When a cable hood is screwed to a motor's side, two ribs in it press on both cables. Something has to back the jackets from the motor's side, so that the clamp takes any pull on them.

- The part lies on the flat motor side, x = 0, in line with a gap of 3.2 mm between the two ribs, which reach from the hood's wall to x = 5.4.
- Room across is 16.4 mm; the hood's outer wall begins at x = 10.4.
- Cables: 6.5 mm at y = +4.6 and 5.5 mm at y = −4.6. The ribs' notches stop them at x = 7.65 and x = 6.65.
- Each jacket must be squeezed by 1 mm.
- It is dropped into the hood before mounting and must keep its place there. The fitter shouldn't have to look which way round it goes.
- 1,000 a year.

Squeezing by 1 mm leaves 5.5 mm for the thick cable and 4.5 for the thin one. Taken from the notches, both come out at the same seat, x = 2.15, so one height serves both.

The saddle is a bar 16 mm wide, 3.5 high and 3 thick, with two equal grooves of 3.25 mm radius. The thinner cable lies in the wider groove just as well, and equal grooves make the part symmetrical: it fits either way round.

Between the cables a tongue 2.4 mm wide reaches x = 10.3, 0.1 mm short of the hood's wall. It stands between the ribs over their full depth and keeps the saddle from tipping out of place.

It is moulded in PC-ABS, in a two-plate mould parted through the middle of its thickness. With 0.1 mm of play on each side the tongue drops between the ribs.

CAD program (FreeCAD, mm):

```python
"""Cable saddle. Lies on the motor's side with its tongue between the hood's ribs; the hood's screws clamp both jackets on it."""

import FreeCAD as App
import Part
from FreeCAD import Vector

BAY_OUT = 12.2  # from the motor's side
HOOD_WALL = 1.8
HOOD_SCREW_Y = 12
HOOD_POCKET = 5.2
HOOD_RIB_T = 1.2  # of the pockets' walls, and of the two ribs that bite the jackets
SADDLE_T, SADDLE_H, SADDLE_TONGUE = 3, 3.5, 2.4  # backs the jackets between those ribs
SADDLE_PLAY = 0.1
JACKET_SQUEEZE = 1  # off each cable, between saddle and ribs
MOTOR_CABLE_D, ENCODER_CABLE_D = 6.5, 5.5
CABLE_X, CABLE_Y = 4.9, 4.6  # from the motor's side and from its middle
SADDLE_SEAT = CABLE_X - (MOTOR_CABLE_D - JACKET_SQUEEZE) / 2  # where both jackets lie on it, from the motor's side
HOOD_ROOM_W = 2 * (HOOD_SCREW_Y - HOOD_POCKET / 2 - HOOD_RIB_T)
CABLES = ((CABLE_Y, MOTOR_CABLE_D), (-CABLE_Y, ENCODER_CABLE_D))

saddle_w = HOOD_ROOM_W - 4 * SADDLE_PLAY
saddle = Part.makeBox(SADDLE_H, saddle_w, SADDLE_T, Vector(0, -saddle_w / 2, 0))
tongue = Part.makeBox(BAY_OUT - HOOD_WALL - SADDLE_PLAY, SADDLE_TONGUE, SADDLE_T, Vector(0, -SADDLE_TONGUE / 2, 0))
saddle = saddle.fuse(tongue)
for y, _ in CABLES:
    saddle = saddle.cut(Part.makeCylinder(MOTOR_CABLE_D / 2, SADDLE_T + 2, Vector(SADDLE_SEAT + MOTOR_CABLE_D / 2, y, -1)))

result = saddle.removeSplitter()
Part.show(result)
```
